Four signal lamps on a mobile robot need an even glow and no light leaking inside, which makes 400 of this part a year; each joins a lens, the robot's skin and a circuit board. The skin is 4 mm thick with an opening 36 mm high, 78 mm wide at its foot, widening to 120 mm at three quarters of its height and straight from there, with 5 mm corners; an opal lens of the same thickness fills it with 0.3 mm of play. The board, 76 x 26 mm, has LEDs in its middle 50 x 18 mm and 3.2 mm holes 64 mm apart at mid-height, and must come off from behind, with its face 10 to 15 mm from the lens.

One small white shell can locate all three neighbours. It is sintered from PA12 powder: 400 a year of an odd outline don't repay a mould, and the white wall throws light back towards the lens. It also lets some through: white PA12 of 2 to 3 mm glows when lit from within, so the bare shell leaks light into the robot. So its outside gets an opaque black coat, on all but the rim's front face, which is bonded.

A rim 2 mm thick reaches 4 mm beyond the opening and is bonded behind the skin. It also reaches 4 mm inside the opening, so the lens lies on a ledge of 3.7 mm and ends flush with the skin. No other part has to hold it.

Behind the rim a box with 3 mm walls runs back to 12 mm, which sets the board's face 12 mm from the lens. Its 2 mm back has a window of 52 x 20 mm for the LEDs, and the board closes it from behind.

LEDs 50 mm wide don't give an even glow. At the top the box's ends lie 31 mm beyond the outermost of them, 69° off their axes, and the lens there would get under 2% of the direct light that it gets straight in front of an LED. So the board's designer is asked for a board of 96 mm, with LEDs out to 44 mm from its middle, and the back has a further window of 8 x 10 mm for them outside each boss, from mid-height up. These windows end 46 mm from the middle: 2 mm past the LEDs, so that the 2 mm back doesn't cut off their light at 45°, and 2 mm short of the board's ends, so that the board closes them too. The 76 mm board would leave them open and leak light, so the shell is fitted only with the longer one. The box's ends then lie 12 mm beyond the LEDs, 45° off their axes, and still get only a quarter of the direct light straight in front of one. So the outer LEDs must also run brighter than the middle ones, and a lit sample must show an even glow before the year's shells are ordered.

Two 8 mm bosses, 64 mm apart, have holes of 2.3 mm, 5.5 mm deep, for 2.9 mm tapping screws 6.5 mm long. The holes stop 1.5 mm short of the bosses' front ends. The bosses are only 7 mm long, as each shades a spot on the lens. At 10 mm they would end 2 mm behind it, and direct light would get to the spot only from LEDs more than 24 mm to the side; at 7 mm, LEDs 10 mm to the side reach it.

CAD program (build123d, mm):

```python
"""Lamp housing."""

from build123d import *

TRIM_T = 2
LAMP_TOP_L = 120
LAMP_FOOT_L = 78
LAMP_H = 36
LAMP_DEPTH, LAMP_RIM, LAMP_SCREW_PITCH = 12, 4, 64
LAMP_BOARD_W = 26
ON_BASE = (Align.CENTER, Align.CENTER, Align.MIN)


def lamp_outline(grow=0):
    with BuildSketch(mode=Mode.PRIVATE) as outline:
        Polygon((-LAMP_FOOT_L / 2, -LAMP_H / 2), (LAMP_FOOT_L / 2, -LAMP_H / 2), (LAMP_TOP_L / 2, LAMP_H / 4), (LAMP_TOP_L / 2, LAMP_H / 2),
                (-LAMP_TOP_L / 2, LAMP_H / 2), (-LAMP_TOP_L / 2, LAMP_H / 4), align=None)
        fillet(outline.vertices(), LAMP_RIM + 1)
        if grow:
            offset(amount=grow)
    return outline.sketch


with BuildPart() as housing:  # coated black outside, on all but the rim's front face
    extrude(lamp_outline(LAMP_RIM), amount=TRIM_T, dir=(0, 0, -1))  # rim, bonded behind fascia and lens
    extrude(lamp_outline(-1), amount=LAMP_DEPTH, dir=(0, 0, -1))
    extrude(lamp_outline(-LAMP_RIM), amount=LAMP_DEPTH - TRIM_T, dir=(0, 0, -1), mode=Mode.SUBTRACT)
    with Locations((0, 0, -LAMP_DEPTH)):
        Box(LAMP_SCREW_PITCH - 12, LAMP_BOARD_W - 6, TRIM_T, align=ON_BASE, mode=Mode.SUBTRACT)  # the LEDs look through here
        with GridLocations(LAMP_SCREW_PITCH + 20, 0, 2, 1):  # and the outer ones through here
            Box(8, 10, TRIM_T, align=(Align.CENTER, Align.MIN, Align.MIN), mode=Mode.SUBTRACT)
        with GridLocations(LAMP_SCREW_PITCH, 0, 2, 1):  # short bosses, so that light reaches the lens in front of them
            Cylinder(4, LAMP_DEPTH - 5, align=ON_BASE)
            Hole(1.15, LAMP_DEPTH - 6.5)

result = housing.part
```
